Design the enclosure that carries a 1 kg, 650 W mains blower under the deck of a vacuum's emptying station and leads its warm exhaust and its wires out at the bottom. All depths count down from the deck's underside, on the blower's axis. The blower is 90 mm across from 6 to 37 mm and 60 mm across down to 83 mm; its air leaves downward at a radius of 37 mm. With its rubber mounts it is 99.1 mm long and must be squeezed by 0.9 mm; the lower mount is 34 mm across. The deck has a ring rib, 98.6 mm outside and 3 mm deep, and three 6 mm screw bosses ending at 8 mm, on a 55 mm radius at 45°, 145° and 285°, for 2.9 mm screws. A wall stands 52 mm from the axis and runs into the deck with a 1.5 mm radius. A screw tower, 10.4 mm across at the deck and 11.2 mm at 40 mm, stands 57.1 mm from the axis at 230°. The floor lies at 111 mm. Yearly need: 200,000.

The enclosure holds a hot mains motor, so it is moulded in flame-retardant polypropylene, with 1.8 mm walls.

Its floor lies 98.2 mm under the deck, which gives the mounts their 0.9 mm of squeeze. A ring 9 mm high on the floor centres the lower mount. The upper rim fits round the deck's rib with about 0.5 mm of play and is 51.6 mm in radius, just inside the 52 mm to the wall and 0.3 mm clear of the screw tower. It ends 1 mm under the deck: if it ran right up to it, its outer edge would strike the radius between wall and deck 0.4 mm before the ears seat. So it clears that radius by 0.3 mm and still laps the rib by 2 mm.

Below the blower's wide head the capsule necks in to a radius of 38 mm. That still leaves a gap of at least 5.5 mm round the 60 mm motor, or 1,130 mm² for the exhaust. Eight 12 mm holes in the floor let it out through 905 mm², and the motor's leads pass there too. The floor stays 11 mm above the station's base so that the air can turn away.

Three ears, 2.5 mm thick, meet the bosses 8 mm under the deck. Over each ear the mould's upper half shapes the outer wall. Elsewhere that wall leans out toward the rim by 0.6°, which over the ears would catch in the mould by 0.07 mm; there it leans in by 0.5° instead, and is still 1.7 mm thick at the rim. So everything draws along the axis, and the mould needs no slides.

The model, in OpenSCAD:

```openscad
// Blower capsule. The blower's axis is the z axis, with z up; the deck's underside lies at z = 117, so a depth under the deck is 117 - z.

$fn = 96;

DRAFT = 0.5;
SHUT_OFF = 4;  // degrees by which an edge leans where the mould's halves shut on each other
CLEAR = 3.2;
BOSS = 6;
STATION_WALL = 3;
RIM_GAP = 1;  // from the rim to the deck, for the radius between deck and wall
SEAM_Z = 120;
BLOWER_D = 90;
CAPSULE_SCREWS = [45, 145, 285];

deck = SEAM_Z - STATION_WALL;
screw_r = BLOWER_D / 2 + 10;
eps = 0.01;

// An upright round that has diameter d at start and narrows toward end.
module prism(d, start, end, draft = DRAFT) {
    h = end - start;
    translate([0, 0, start])
        cylinder(h = h, d1 = d, d2 = d - 2 * h * tan(draft));
}

module capsule_skin(inset = 0) {
    r = BLOWER_D / 2 + 6.6 - inset;
    top = SEAM_Z - STATION_WALL - RIM_GAP + inset;
    floor_z = 17 + inset;
    shoulder_z = 67.5 + inset / 2;
    corner = 5 - inset;
    turn = atan2(shoulder_z - floor_z, 1);  // between the floor and the leaning wall
    corner_x = 37 - inset - corner * tan(turn / 2);
    steps = 24;

    rotate_extrude($fn = 360)
        polygon(concat(
            [[0, floor_z]],
            [for (i = [0:steps])
                let (a = -90 + turn * i / steps)
                [corner_x + corner * cos(a), floor_z + corner + corner * sin(a)]],
            [[38 - inset, shoulder_z],
             [r - 0.4, 77 + inset / 2],
             [r, top],
             [0, top]]
        ));
}

module capsule_ear(start, end, draft = 0) {
    hull() {
        translate([48, 0, 0]) prism(2 * 5, start, end, draft);
        translate([screw_r, 0, 0]) prism(2 * 4, start, end, draft);
    }
}

module blower_capsule() {
    difference() {
        union() {
            difference() {
                union() {
                    capsule_skin();
                    for (a = CAPSULE_SCREWS)
                        rotate(a) capsule_ear(deck - 10.5, deck - 8);
                }
                capsule_skin(1.8);

                // over the ears the mould's upper half shapes the wall: there it leans in toward the rim, clear of the bosses
                difference() {
                    for (a = CAPSULE_SCREWS)
                        rotate(a) capsule_ear(deck - 8, deck + 1, -SHUT_OFF);
                    prism(BLOWER_D + 20 - (BOSS + 1), deck - 8 - eps, deck + 1 + eps, $fn = 360);
                }

                for (a = CAPSULE_SCREWS)
                    rotate(a) translate([screw_r, 0, 0]) prism(CLEAR, deck - 12, deck, 0);
            }

            // seat for the lower mount
            difference() {
                prism(37.6, 18, 28);
                prism(34, 18 - eps, 28 + eps, -DRAFT);
            }
        }

        // exhaust, and the way for the motor's leads
        for (k = [0:7])
            rotate(45 * k) translate([26, 0, 0]) prism(12, 10, 20);
    }
}

blower_capsule();
```
